We need the floor of the battery bay in a mobile gait trainer, five a year. It lies on two steel tubes, each 20 mm wide, of a frame that is painted when complete. Datum: the inner tube's outer face is X = 0, mid-length is Y = 0. The tubes cover X 0–20 and 245–265; cross tubes lie below at Y ±210, with 6 mm holes at X 32 and 233 for the tips of screws.

Four posts stand at X 10 and 255, Y −210 and 115, each held by an M5 screw from below and pressing down with up to 500 N. A 6 mm driver must pass at X 10 and 255, Y −155 and 60.

M4 screws from above hold:
- a 2.6 kg battery: X 125 and 215, Y −37 and 107
- a fuse holder: X 72 and 118, Y 175
- a small battery: X 133 and 201, Y 175
- two brackets: X 32 and 233, Y −210

Nobody can hold a nut underneath. Stay within 2 mm of the tubes' outer faces and Y ±235. Indoor use.

The floor has to join a steel frame and hold ten M4 screws without nuts. A 4 mm plate of S235 does both: it welds to the tubes, and M4 gets 4 / 0.7 = 5.7 turns of thread in it.

The posts stand over the tubes, so their 500 N only squeezes the plate. Between the tubes it carries little more than the battery's 26 N.

The plate is 265 × 450 mm, flush with the tubes' outer faces, so it closes the bay's whole width and ties both tubes together once welded. It weighs about 3.7 kg.

At five a year the outline is laser-cut, with no tool to pay for, and the fine holes are drilled in a jig. The posts get 5.5 mm clearance holes, and the driver 7 mm ones. The edges are broken before the plate is welded in and coated with the frame. The ten M4 threads are plugged while it is painted, or the screws would jam.

CAD program (build123d, mm):

```python
"""Left floor. X counts from the platform's middle: the brief's X = 0 is X = 305 here. Y is the same, and the top face lies at Z = 0."""

from itertools import product as pairs
from build123d import *

HALF = 570
SIDE = 220
GAP = 305
TUBE = 20
FLOOR_T = 4
FLOOR_HALF = 225
BAY_BACK = 125
PANEL_PITCH = 86
BRACKET_HOLE = 12
DRIVER_D = 7  # holes in the lower frames, for a driver to the screws above them
BATTERY, BATTERY_AT = (130, 130, 75), (475, 35)
RESERVE_AT = (472, 175)
RESERVE_HOLE = 34
FUSE_AT = (400, 175)
PITCH = {3: 0.5, 4: 0.7, 5: 0.8, 6: 1, 8: 1.25, 10: 1.5}
CLEAR = {3: 3.4, 4: 4.5, 5: 5.5, 6: 6.6, 8: 9}
PZ = (0, 0, 1)
BELOW = (Align.CENTER, Align.CENTER, Align.MAX)
BOTH, CUT = (-1, 1), Mode.SUBTRACT


def frame(origin, z, x=None):
    return Location(Plane(origin, x_dir=x, z_dir=z))


def seats(points, way):
    """Places on a face; way points out of it, to where drill and screw come from."""
    return [frame(p, way) for p in points]


def level(points, z, way=PZ):
    return seats([(*p, z) for p in points], way)


def drill(places, d, depth):
    with Locations(*places):
        Cylinder(d / 2, depth, align=BELOW, mode=CUT)


def tap(places, m, depth, blind=False):
    drill(places, m, depth)
    if blind:
        drill(places, m - PITCH[m], depth + 2 * PITCH[m])


def block(x, y, z, mode=Mode.ADD):
    with Locations((sum(x) / 2, sum(y) / 2, sum(z) / 2)):
        Box(abs(x[1] - x[0]), abs(y[1] - y[0]), abs(z[1] - z[0]), mode=mode)


MID = TUBE / 2
OUTER_RAIL = HALF - MID
INNER_RAIL = GAP + MID
BAY_YS = (MID - SIDE, BAY_BACK - MID)
BAY_MID = (BAY_BACK - SIDE) / 2
BAY_POSTS = list(pairs((INNER_RAIL, OUTER_RAIL), BAY_YS))
BAY_TIES = [BAY_MID + s * 1.25 * PANEL_PITCH for s in BOTH]
BATTERY_SCREWS = [(BATTERY_AT[0] + a * 45, BATTERY_AT[1] + b * (BATTERY[1] / 2 + 7)) for a, b in pairs(BOTH, BOTH)]
FUSE_SCREWS = [(FUSE_AT[0] + s * 23, FUSE_AT[1]) for s in BOTH]
RESERVE_SCREWS = [(RESERVE_AT[0] + s * RESERVE_HOLE, RESERVE_AT[1]) for s in BOTH]

with BuildPart() as floor:
    block((GAP, HALF), (-FLOOR_HALF, FLOOR_HALF), (-FLOOR_T, 0))
    drill(level(BAY_POSTS, 0), CLEAR[5], FLOOR_T)
    drill(level(pairs((INNER_RAIL, OUTER_RAIL), BAY_TIES), 0), DRIVER_D, FLOOR_T)
    tap(level(BATTERY_SCREWS + FUSE_SCREWS + RESERVE_SCREWS + [(INNER_RAIL + MID + BRACKET_HOLE, BAY_YS[0]), (OUTER_RAIL - MID - BRACKET_HOLE, BAY_YS[0])], 0), 4, FLOOR_T)

result = floor.part
```
